- Two rectangular cable sockets of a robot's base are mounted on this removable plate, which also closes the box behind them.
- Datum: the centre of the box's opening, seen from outside; x right, y up.
- The box's rim is 278 × 140 mm outside, with M5 threads at (±130, ±61). A gasket lies between.
- Socket centres: (−88, −2) and (−22, −2). Each needs an opening of 35 × 82 mm and four M4 screws on 32 × 103 mm. Its flange is 43 × 113 mm.
- An earth wire from inside ends on the plate at an M4 stud, which must stay clear of both sockets.
- Pulling a plug loads one socket with up to 200 N.
- The plate is opened to change a battery.
- Weld spatter outside; 800 a year.

All the features lie in one plane, so the plate is a flat laser-cut blank of 3.04 mm S235, without bends. Steel takes a pressed earth stud, and spatter does not hurt it.

The weakest section runs through the inner socket's opening and two of its screw holes, where 47 mm of height is left. A 200 N pull there bends the 260 mm span with up to 12.6 N m, or at most 175 MPa on 47 × 3.04² / 6 = 72 mm³. That is below S235's yield even without the socket's own flange to help.

The outline is 276 × 138 mm, 1 mm inside the box's rim all round, with 5 mm corners. The box screws get Ø5.5 holes and the socket screws Ø4.5. The stud's Ø4 hole lies at (−55, 56), midway between the sockets, where the flanges leave a 23 mm gap.

The part in FreeCAD (millimetres):

```python
"""Connector plate."""

import FreeCAD as App
import Part
from FreeCAD import Vector

SHEET = 3.04
CLEARANCE = {3: 3.4, 4: 4.5, 5: 5.5, 6: 6.6, 8: 9, 10: 11, 16: 18}
BOX_W = 278
BOX_H = 140
BOX_Z = 80
BOX_BOSS = 9  # the plate's screws from the box's edges; the plate's own lie 1 further in
SOCKET_Y, SOCKET_Z = (-88, -22), 78
SOCKET_HOLES = (32, 103)
SOCKET_CUT = (35, 82)
EARTH_STUD = (-55, 56)


def corners_of(width, height, x=0, y=0):
    return [(x + i * width / 2, y + k * height / 2) for i, k in ((1, 1), (-1, 1), (-1, -1), (1, -1))]


def rounded_box(width, height, radius, low, high, x=0, y=0):
    """A box between two heights, centred on x and y, with its upright edges rounded."""
    box = Part.makeBox(width, height, high - low, Vector(x - width / 2, y - height / 2, low))
    upright = [e for e in box.Edges if e.BoundBox.XLength < 0.01 and e.BoundBox.YLength < 0.01]
    return box.makeFillet(radius, upright)


def rods(d, low, high, points):
    return [Part.makeCylinder(d / 2, high - low, Vector(x, y, low)) for x, y in points]


BOX_SCREWS = corners_of(BOX_W - 2 * BOX_BOSS, BOX_H - 2 * BOX_BOSS)
SOCKET_SCREWS = [p for y in SOCKET_Y for p in corners_of(*SOCKET_HOLES, y, SOCKET_Z - BOX_Z)]

plate = rounded_box(BOX_W - 2, BOX_H - 2, 5, 0, SHEET)

cuts = rods(CLEARANCE[5], -1, SHEET + 1, BOX_SCREWS)
cuts += [rounded_box(*SOCKET_CUT, 2, -1, SHEET + 1, y, SOCKET_Z - BOX_Z) for y in SOCKET_Y]
cuts += rods(CLEARANCE[4], -1, SHEET + 1, SOCKET_SCREWS)
cuts += rods(4, -1, SHEET + 1, [EARTH_STUD])  # Earth stud

result = plate.cut(Part.makeCompound(cuts))
Part.show(result)
```
